This piece presses a harvester head's saw bar onto its swinging holder, and it comes off whenever the bar is changed. Measured along the bar from the sprocket's axis, two M12 studs stand at 84 and 128 mm, 33 mm high above the bar's seat, and take lock nuts 14.4 mm high; the bar is 6 mm thick with a slot 12.4 mm wide from 68 to 144 mm, the holder's pad reaches from 66 to 146 mm, and the chain runs 44 mm to each side of the bar's centreline. Feeding the bar into the wood takes up to 400 Nm about the sprocket's axis; 60 clamps are made a year.

Set directly on the bar, an 18 mm nut would bridge the 12.4 mm slot with less than 3 mm of steel on each side. The clamp spreads its force over the whole pad.

With the wood at the bar's nose, 750 mm out, 400 Nm means 533 N there and 343 Nm at the studs' middle. Over 44 mm that is 7.8 kN per stud. Friction alone does not surely carry this: the bar is wet with chain oil, and at a coefficient of 0.1 the 40 kN that an M12 stud of class 8.8 gives holds only 4 kN at the holder's pad. The clamp itself has play on the studs, so its own face is not counted. The studs take the rest against the slot's sides, which lie 0.2 mm off. Even the full 7.8 kN means only 108 MPa on the bar's 6 mm and 69 MPa of shear in the stud, whose thread begins only above the bar.

A 9.5 mm S355 plate is stiff enough for this, and it is simply laser-cut. With bar and nut the stack is 30 mm, so the studs still show 3 mm. The plate is 80 mm long and covers the slot. At 76 mm wide it stays 6 mm clear of the chain on each side. The holes are 13.5 mm and the corners are rounded to 14 mm.

The part in build123d (millimetres):

```python
"""Bar clamp."""

import math
from build123d import *

T10 = 9.53
CLEAR = {3: 3.4, 4: 4.5, 6: 6.6, 8: 9, 10: 11, 12: 13.5, 16: 17.5}
BAR_STUDS = (84, 128)


def outline(corners):
    """A face through corners (x, y), or (x, y, radius) where they are rounded."""
    points, runs, edges = [Vector(c[0], c[1]) for c in corners], [], []
    for k, corner in enumerate(corners):
        p = points[k]
        a, b = (points[k - 1] - p).normalized(), (points[(k + 1) % len(points)] - p).normalized()
        half = math.radians(a.get_angle(b)) / 2
        radius = corner[2] if len(corner) > 2 else 0
        runs.append((p + a * (radius / math.tan(half)), p + b * (radius / math.tan(half))))
        if radius:
            edges.append(Edge.make_three_point_arc(runs[-1][0], p + (a + b).normalized() * (radius / math.sin(half) - radius), runs[-1][1]))
    edges += [Edge.make_line(runs[k - 1][1], runs[k][0]) for k in range(len(runs))]
    face = Face(Wire(edges))
    return face if face.normal_at().Z > 0 else -face


def window(x0, x1, y0, y1, radius):
    return outline([(x0, y0, radius), (x1, y0, radius), (x1, y1, radius), (x0, y1, radius)])


with BuildPart() as clamp:
    with BuildSketch():
        add(window(BAR_STUDS[0] - 18, BAR_STUDS[1] + 18, -38, 38, 14))
        with Locations(*[(x, 0) for x in BAR_STUDS]):
            Circle(CLEAR[12] / 2, mode=Mode.SUBTRACT)
    extrude(amount=T10)

result = clamp.part
```
